- Sits in the outer face of a robot's drive wheel, under the heads of the screws that clamp the nylon wheel to its metal hub.
- Datum: the wheel web's outer face, on the axle.
- Wheel: an opening 46.4 mm across; its outer face is 6 mm above the datum. The web is 3 mm thick.
- Hub: a 12 mm pilot that stands 2 mm above the datum, and four M3 threads on a 19 mm circle. Screw heads are 5.7 mm across and 1.65 mm high.
- Drive torque: 1.4 N m at peak, in both directions.
- The wheel's side scrapes kerbs and walls; water and grit.
- Quantity: 600 a year.

At peak the four screws carry 1.4 / 0.0095 / 4 = 37 N each. The clamp carries it by friction, and nylon creeps under small screw heads. A metal cap spreads their pressure over the web.

It is turned from 6061 as a shallow dish, then drilled, tumbled and anodised. The floor is 2 mm thick, level with the end of the hub's pilot, which passes a 12.2 mm hole. Four 3.4 mm holes take the screws.

The outside is 46 mm, which leaves 0.2 mm all round in the wheel. The rim rises 6 mm, flush with the wheel's face, so the screw heads lie 2.3 mm below it and don't scrape. The rim's inside is slightly conical, and its outer edges are broken by 0.3 mm.

The model, in OpenSCAD:

```openscad
// Hub cap.

$fn = 96;

WHEEL_HALF = 21.5;
CLEAR = 3.4;
WEB_T = 3;
CAP_R = 23;
CAP_RIM = 2;
CAP_T = 2;
HUB_PILOT = 12;
HUB_SCREW_R = 9.5;
HUB_FACE = 12.5;
CAP_Z = HUB_FACE + WEB_T;
eps = 0.01;

module round_places(r, count, start = 0) {
    for (k = [0 : count - 1])
        rotate([0, 0, start + 360 * k / count])
            translate([r, 0, 0])
                children();
}

CAP_H = WHEEL_HALF - CAP_Z;
CAP_OUTSIDE = [
    [CAP_R - 0.3, 0],
    [CAP_R, 0.3],
    [CAP_R, CAP_H - 0.3],
    [CAP_R - 0.3, CAP_H]
];
CAP_INSIDE = [
    [CAP_R - CAP_RIM + 0.4, CAP_H],
    [CAP_R - CAP_RIM - 0.6, CAP_T],
    [HUB_PILOT / 2 + 0.1, CAP_T],
    [HUB_PILOT / 2 + 0.1, 0]
];

difference() {
    rotate_extrude()
        polygon(concat(CAP_OUTSIDE, CAP_INSIDE));
    round_places(HUB_SCREW_R, 4, 45)
        translate([0, 0, -eps])
            cylinder(d = CLEAR, h = CAP_T + 2 * eps);
}
```
